The battery in a prosthetic leg's calf must not rattle, and it must come out without tools once the cover is off. It weighs 170 g and shows a face 34 mm wide and 52 mm tall to the front and to the rear.

In front of it is the flat floor of an aluminium pocket, 35 mm wide. Behind it are three upright ribs inside the cover, each 4 mm wide, at −11, 0 and 11 mm from the middle; they end 24 mm above the battery's middle. There is a gap of 2.1 mm at each face, and one pad design should fill both. We need 600 a year.

Both gaps are 2.1 mm and will vary with the battery and the printed cover. A soft sheet takes that up where a hard spacer would not. The pad is foam, 3 mm thick, squeezed by 0.9 mm or 30 %: enough to stay in touch when a gap opens a little, without pushing the cover off.

It is 30 × 48 mm. The width covers all three ribs, which span 26 mm, and leaves 2 mm over on each side. The height reaches 24 mm either way from the middle, just to the top of the ribs, and stays inside the battery's 52 mm. Corners of 3 mm radius don't lift as easily as sharp ones.

A flat outline in one thickness is simply cut from sheet. Each pad is glued to its wall, so the battery slides out freely.

The model, in FreeCAD:

```python
"""Battery pad."""

import FreeCAD as App
import Part
from FreeCAD import Vector

FOAM_T = 3


def box(x0, x1, y0, y1, radius, height):
    """A block with its upright edges rounded."""
    block = Part.makeBox(x1 - x0, y1 - y0, height, Vector(x0, y0, 0))
    upright = [e for e in block.Edges if abs(e.BoundBox.ZLength - height) < 1e-3]
    return block.makeFillet(radius, upright)


pad = box(-15, 15, -24, 24, 3, FOAM_T)

result = pad
Part.show(result)
```
